Two arms on a common cross tube carry the rear of a mower's cutting deck and keep it parallel to the frame. This is one arm.

Datum: the cross tube's axis, and the machine's middle plane for sideways places.
- Cross tube: steel, 40 mm in diameter, passing through the arm.
- Deck eye: steel, 29.8 mm in diameter, its axis parallel to the tube at 291 mm. It reaches from 202 to 242 mm off the middle plane.
- The arm's own middle lies at 211 mm.
- The eye can turn in its fork, but not tilt.
- Loads at the eye: 5 kN along the arm, and 0.5 kN sideways on a bank.
- It is out in rain and cuttings.
- Make 600 a year.

Both neighbours pass through the arm, so a flat plate with two holes does the job: S355, 10 mm, laser-cut. The holes are 40.4 and 30.2 mm, just loose enough to slide on before welding.

The ends are round, with radii of 30 and 24, which leaves 9 to 10 mm of plate round each hole. Straight tangents join them.

The thickness comes from bending across the plate, at the eye's end, where it is about 48 mm wide and has a section modulus of 48 × 10²/6 = 800 mm³. The eye's middle is 11 mm off the plate, so 5 kN gives 5,000 × 11/800 = 69 N/mm², plus 10 from the pull. The sideways load adds 500 × 291/2/800 = 91. Together that is 170 N/mm², half of what S355 bears. Powder coat goes on after welding.

The part in FreeCAD (millimetres):

```python
"""Rear arm. The origin lies on the cross tube's axis, in the middle of the plate's thickness, 211 off the machine's middle plane; x points to the deck eye."""

import math
import FreeCAD as App
import Part
from FreeCAD import Vector

REACH = (-287, -48)
LINK_L = math.hypot(*REACH)
EYE_D = 30
TORSION = (40, 5)
ARM_T = 10


def belt_line(r1, r2, distance):
    """The loop round two wheels, the first at the origin and the second on x."""
    s = (r1 - r2) / distance
    c = math.sqrt(1 - s * s)
    a, b = Vector(r1 * s, r1 * c, 0), Vector(distance + r2 * s, r2 * c, 0)
    a2, b2 = Vector(a.x, -a.y, 0), Vector(b.x, -b.y, 0)
    return Part.Wire([Part.LineSegment(a, b).toShape(), Part.Arc(b, Vector(distance + r2, 0, 0), b2).toShape(),
                      Part.LineSegment(b2, a2).toShape(), Part.Arc(a2, Vector(-r1, 0, 0), a).toShape()])


arm = Part.Face(belt_line(30, 24, LINK_L)).extrude(Vector(0, 0, ARM_T))
arm.translate(Vector(0, 0, -ARM_T / 2))
for diameter, x in [(TORSION[0] + 0.4, 0), (EYE_D + 0.2, LINK_L)]:
    arm = arm.cut(Part.makeCylinder(diameter / 2, ARM_T + 2, Vector(x, 0, -ARM_T / 2 - 1)))

result = arm
Part.show(result)
```
